- A fabric band round the thigh is pulled upward at its front by a rope. This part keeps the metal fittings between rope and band off the wearer's leg.
- Datum: the middle of the band's top edge, in front; heights go up the thigh.
- Band: 2 thick; the thigh's radius there is 76, and grows by 1 in 8 upward.
- Buckle: 35 wide, its body from 15 to 30 high.
- Strap ring: its bar is 62 high and about 27 wide. It narrows to a tip 78 high, inside a knitted sleeve.
- A front panel is sewn over the lowest 27, and a stiffener above that.
- The crotch is 75 high.
- Load: pressure and rubbing of the fittings at every step; the rope's pull passes by in the panel.
- Worn over leggings, sweaty, washed.
- 40 a year.

Buckle and ring bar reach 62 mm above the band, and the crotch is at 75 mm. A height of 71 mm backs both and stays below the crease of the leg; the ring's narrow tip stands higher, but has its sleeve round it.

The outline is half an ellipse. At the band it is 130 mm wide seen from the front, which is about 156 mm round the thigh, so it has a long seam to hold it upright. At the ring's height it is still about 63 mm wide, over twice the ring. A rectangle would push a corner into the groin each time the thigh comes up.

The cloth is 2 mm thick like the band, so the two meet edge to edge without a step, and the front panel lies flat across the joint. It is laser-cut from the unrolled cone, so it follows the thigh without puckers. The same pass scores a line inside the round edge, which the hem's stitches follow. It is an ellipse as seen from the front, so on the cloth it lies 7 mm from the edge at the top and about 11 mm at its lower ends.

The model, in FreeCAD:

```python
"""Guard flap. The origin is on the thigh's axis, 187 above the band's top edge; z points up the thigh, and the front is toward -y."""

import math
import FreeCAD as App
import Part
from FreeCAD import Vector

SEAM_W, SEAM_DEPTH = 0.3, 0.25  # the scored line that a row of stitches follows
THIGH_R, TAPER = 76, 0.125  # radius at the wrap's top edge, and its loss per mm toward the knee
WRAP_TOP = -187
BAND_T = 2
FLAP_W, FLAP_H, HEM = 65, 71, 7


def thigh_radius(z, layer=0):
    return THIGH_R + (z - WRAP_TOP) * TAPER + layer * math.hypot(1, TAPER)


def cone_point(layer, x, z, out=0):
    """The point of a layer seen from the front at x and z, moved out square to the cloth."""
    r = thigh_radius(z, layer)
    y = -math.sqrt(r**2 - x**2)
    normal = Vector(x / r, y / r, -TAPER) / math.hypot(1, TAPER)
    return Vector(x, y, z) + normal * out


def wall(layer, thickness, line):
    """A face square to the cloth along a line of (x, z) points, 1 mm past both of its sides."""
    steps = [i / (len(line) - 1) for i in range(len(line))]
    edges = []
    for out in (-1, thickness + 1):
        curve = Part.BSplineCurve()
        curve.interpolate(Points=[cone_point(layer, x, z, out) for x, z in line], Parameters=steps)
        edges.append(curve.toShape())
    return Part.makeRuledSurface(edges[0], edges[1])


def ply(layer, thickness, angles, low, high, outline, spot):
    """Cloth that lies on the thigh's cone, cut along the outline's lines; the piece round the spot is kept."""
    corners = [
        cone_point(layer, 0, low),
        cone_point(layer, 0, high),
        cone_point(layer, 0, high, thickness),
        cone_point(layer, 0, low, thickness),
    ]
    profile = Part.Face(Part.makePolygon(corners + corners[:1]))
    profile.rotate(Vector(0, 0, 0), Vector(0, 0, 1), angles[0])
    cloth = profile.revolve(Vector(0, 0, 0), Vector(0, 0, 1), angles[1] - angles[0])
    pieces, _ = cloth.generalFuse([wall(layer, thickness, line) for line in outline])
    middle = cone_point(layer, spot[0], spot[1], thickness / 2)
    return [s for s in pieces.Solids if s.isInside(middle, 1e-6, False)][0]


def ellipse_line(x_radius, z_radius, start, end, offset=0):
    """Points (x, z) along an ellipse round the middle of the wrap's top edge, moved outward by the offset."""
    count = 96
    points = []
    for i in range(count + 1):
        t = math.radians(start + (end - start) * i / count)
        nx, nz = z_radius * math.cos(t), x_radius * math.sin(t)
        n = math.hypot(nx, nz)
        points.append((
            x_radius * math.cos(t) + offset * nx / n,
            WRAP_TOP + z_radius * math.sin(t) + offset * nz / n,
        ))
    return points


def flap_seam():
    """The hem of its round edge."""
    inner = ellipse_line(FLAP_W - HEM, FLAP_H - HEM, 15, 165, -SEAM_W / 2)
    outer = ellipse_line(FLAP_W - HEM, FLAP_H - HEM, 15, 165, SEAM_W / 2)
    return [inner, outer, [inner[0], outer[0]], [inner[-1], outer[-1]]]


angles = (-80, 80)
low, high = WRAP_TOP, WRAP_TOP + FLAP_H + 5

# the outline runs on below the top edge of the wrap, so that it cuts right through
outline = [ellipse_line(FLAP_W, FLAP_H, -5, 185)]
flap = ply(0, BAND_T, angles, low, high, outline, (0, WRAP_TOP + FLAP_H / 2))

seam = ply(BAND_T - SEAM_DEPTH, 1, angles, low, high, flap_seam(), (0, WRAP_TOP + FLAP_H - HEM))

result = flap.cut(seam)
Part.show(result)
```
